This is the face of a robot arm to which customers bolt their grippers. They change them often, and expect each one back in the same place.

Gripper side: six M5 screws on a 44 mm circle, a 5 mm pin on the same circle midway between two screws, and a 10 mm centre spigot.

Arm side, with the output disc's face as datum: the disc is 40 mm across and stands 3 mm proud of the 58 mm housing, which doesn't turn. It has six M4 threads, 9 mm deep, on a 27 mm circle, and a hole, 4.5 mm deep, for a 4 mm dowel on that circle, midway between two of them. The gripper's face must be 11 mm from the datum.

The payload is 7 kg. The joint's brake can jerk the part with 28 N m. Coolant splashes it, and hands touch it. The edge also needs something to show the joint's zero position. Make it for 800 arms a year.

Grippers come and go, so the threads and the pin hole must last: I choose C45 steel rather than aluminium. The part is round, so it is turned from bar, then drilled, reamed and tapped. Tumbling takes off the sharp edges, and it is blackened and oiled. Blackening keeps rust off only while it is oiled, and coolant washes the oil away long before the next change of gripper, so this finish misses the need. It must give way to chemical nickel, 15 µm thick, with the holes, the recess and the threads cut larger to leave room for it.

It is 56 mm across. A recess, 40 mm wide and 2 mm deep, centres it on the output disc, and its rim stays 1 mm clear of the still housing.

Six M4 screws of grade 12.9 hold it, with heads sunk 5 mm so that the gripper lies flat. At 6.2 kN each and a friction of 0.1 they grip 6 × 6,200 × 0.1 × 0.0135 = 50 N m, against the brake's 28. A dowel pressed into the back clocks it to the arm.

The M5 threads are 7.5 mm deep and blind. The 5 mm pin hole is reamed, and the 10 mm bore is turned to H7. Two M3 threads in the edge, 7 mm apart, take set screws that mark zero.

The part in FreeCAD (millimetres):

```python
"""Tool flange."""

import math
import FreeCAD as App
import Part
from FreeCAD import Vector

DOWELS = {3: 8, 4: 10}
DOWEL_PROUD = 3.5
NOSE_OUTPUT = 40
NOSE_OUT_CIRCLE = 27
NOSE_PIN = 4
TOOL_D, TOOL_THICK, TOOL_CIRCLE, TOOL_BORE, TOOL_PIN = 56, 13, 44, 10, 5


def circle(diameter, count, z, start=0):
    """The points of a bolt circle."""
    return [Vector(diameter / 2 * math.cos(a), diameter / 2 * math.sin(a), z) for a in (math.radians(start + 360 * k / count) for k in range(count))]


def spun(profile):
    """A profile (radius, height) revolved about Z."""
    points = [Vector(r, 0, h) for r, h in profile]
    section = Part.Face(Part.makePolygon(points + points[:1]))
    return section.revolve(Vector(0, 0, 0), Vector(0, 0, 1), 360)


PITCH = {3: 0.5, 4: 0.7, 5: 0.8, 6: 1, 8: 1.25}
CLEAR = {3: 3.4, 4: 4.5, 5: 5.5, 6: 6.6}
LEAD = 0.6


def holes(points, normal, diameter, depth, kind="drilled"):
    """The solids that holes take away: drilled, tapped, reamed or spot (a flat floor)."""
    r = diameter / 2
    if kind == "tapped":  # drilled two pitches past the thread
        core, floor = r - PITCH[diameter] / 2, -depth - 2 * PITCH[diameter]
        profile = [(0, floor - 0.36 * core), (core, floor), (core, -depth), (r, -depth), (r, 0.5), (0, 0.5)]
    elif kind == "spot":
        profile = [(0, -depth), (r, -depth), (r, 12), (0, 12)]
    else:
        profile = [(0, -depth - 0.36 * r), (r, -depth), (r, 0.5), (0, 0.5)]
    turn = App.Rotation(Vector(0, 0, 1), normal)
    solids = []
    for point in points:
        solid = spun(profile)
        solid.Placement = App.Placement(point, turn)
        solids.append(solid)
    return solids


def pin_depth(size):
    return DOWELS[size] - DOWEL_PROUD + 1


UP, DOWN, BACK = Vector(0, 0, 1), Vector(0, 0, -1), Vector(0, 1, 0)
TOOL_FACE = TOOL_THICK - 2
TOOL_MARKS = [Vector(x, TOOL_D / 2, 4.5) for x in (-3.5, 3.5)]

flange = spun([(TOOL_BORE / 2, 0), (NOSE_OUTPUT / 2, 0), (NOSE_OUTPUT / 2, -1.6), (NOSE_OUTPUT / 2 + 0.4, -2), (TOOL_D / 2 - LEAD, -2), (TOOL_D / 2, LEAD - 2), (TOOL_D / 2, TOOL_THICK - 2 - LEAD),
               (TOOL_D / 2 - LEAD, TOOL_THICK - 2), (TOOL_BORE / 2 + 0.4, TOOL_THICK - 2), (TOOL_BORE / 2, TOOL_THICK - 2.4)])

screws = circle(NOSE_OUT_CIRCLE, 6, TOOL_FACE, 30)
cuts = holes(screws, UP, CLEAR[4], TOOL_THICK - 1)  # screw holes
cuts += holes(screws, UP, 8, 5, "spot")  # screw heads
cuts += holes(circle(TOOL_CIRCLE, 6, TOOL_FACE), UP, 5, 7.5, "tapped")  # tool threads
cuts += holes([Vector(0, -TOOL_CIRCLE / 2, TOOL_FACE)], UP, TOOL_PIN, 7, "reamed")  # tool pin
cuts += holes([Vector(-NOSE_OUT_CIRCLE / 2, 0, 0)], DOWN, NOSE_PIN, pin_depth(NOSE_PIN), "reamed")  # output pin
cuts += holes(TOOL_MARKS, BACK, 3, 5, "tapped")  # zero mark threads

result = flange.cut(cuts)
Part.show(result)
```
